In a small linear drive, a toothed pulley must turn a ball nut, and this rotating piece joins the two and runs in the bearings. Take the bearing pair's middle as zero: the pair has a 17 mm bore and is 14 mm wide, and an M17 × 1 lock nut 5 mm wide clamps it on the positive side. On the negative side the housing ends at −10 mm, with a 26 mm bore. Outside it sits the pulley, bore 26 mm, width 13 mm, held by a set screw; beyond that the ball nut screws in with an M20 × 1 nose 8 mm long. The 12 mm ball screw passes through everything. Peak thrust is 2.75 kN either way, peak torque 2.1 N m. 500 a year.

Every diameter runs on one axis, so the piece is turned from C45 bar with bearing seat, pulley seat and nut thread kept concentric. Any error there would make the screw whip.

From the positive end, a 17 mm seat 21 mm long carries the bearings and the lock nut's thread. A 20.5 mm shoulder backs the inner ring without touching the outer one. A 29 mm collar follows, 1 mm clear of the housing, and the pulley stops against it. The 26 mm pulley seat is 15 mm long.

Inside, the M20 × 1 thread is 10 mm deep for the 8 mm nose, with 3 mm of run-out for the tap behind it, and a 13 mm bore clears the screw. The thinnest section is under the lock nut's thread: 2,750 N on about 63 mm² is 44 MPa, well within C45. The wall round the ball nut's thread is 3 mm, which also backs the pulley's set screw.

The part in build123d (millimetres):

```python
"""Nut sleeve."""

import math
from build123d import *

BEARING_FIT = 0.01
LEAD_IN = 0.4
SCREW_D = 12
NUT_BEARING = (17, 30, 7)
NUT_FACE = -28


def outline(*corners):
    """A closed sketch through corners (x, y) or (x, y, radius)."""
    points, ends = [Vector(c[0], c[1]) for c in corners], []
    with BuildSketch() as sketch:
        with BuildLine():
            for i, corner in enumerate(corners):
                here, radius = points[i], corner[2] if len(corner) > 2 else 0
                back, on = (points[i - 1] - here).normalized(), (points[(i + 1) % len(points)] - here).normalized()
                half = math.radians(back.get_angle(on)) / 2
                ends.append([here + way * radius / math.tan(half) for way in (back, on)])
                if radius:
                    ThreePointArc(ends[-1][0], here + (back + on).normalized() * (radius / math.sin(half) - radius), ends[-1][1])
            for (_, a), (b, _) in zip(ends, ends[1:] + ends[:1]):
                if (b - a).length > 1e-6:
                    Line(a, b)
        make_face()
    return sketch.sketch


def spin(*corners, mode=Mode.ADD):
    revolve(Plane.XZ * outline(*corners), Axis.Z, mode=mode)


def turned(start, *steps, bore=(), edge=LEAD_IN):
    """A round body along z from start: steps and bore are rows of (diameter, up to z). Outer corners are chamfered."""
    def stairs(rows):
        return [(d / 2, z) for (d, top), low in zip(rows, [start] + [r[1] for r in rows]) for z in (low, top)]
    points, corners = [Vector(*p) for p in stairs(steps) + stairs(bore or [(0, steps[-1][1])])[::-1]], []
    for i, here in enumerate(points):
        before, after = here - points[i - 1], points[(i + 1) % len(points)] - here
        if edge and here.X and before.cross(after).Z > 0 and min(before.length, after.length) > 2.2 * edge:
            corners += [here - before.normalized() * edge, here + after.normalized() * edge]
        else:
            corners.append(here)
    spin(*[(p.X, p.Y) for p in corners])


def round_piece(start, *steps, bore=(), edge=LEAD_IN):
    with BuildPart() as piece:
        turned(start, *steps, bore=bore, edge=edge)
    return piece.part


result = round_piece(NUT_FACE, (26 - BEARING_FIT, -13), (29, -11), (20.5, -NUT_BEARING[2]), (NUT_BEARING[0], 14), bore=[(20, NUT_FACE + 10), (19, NUT_FACE + 13), (SCREW_D + 1, 14)], edge=0.3)
```
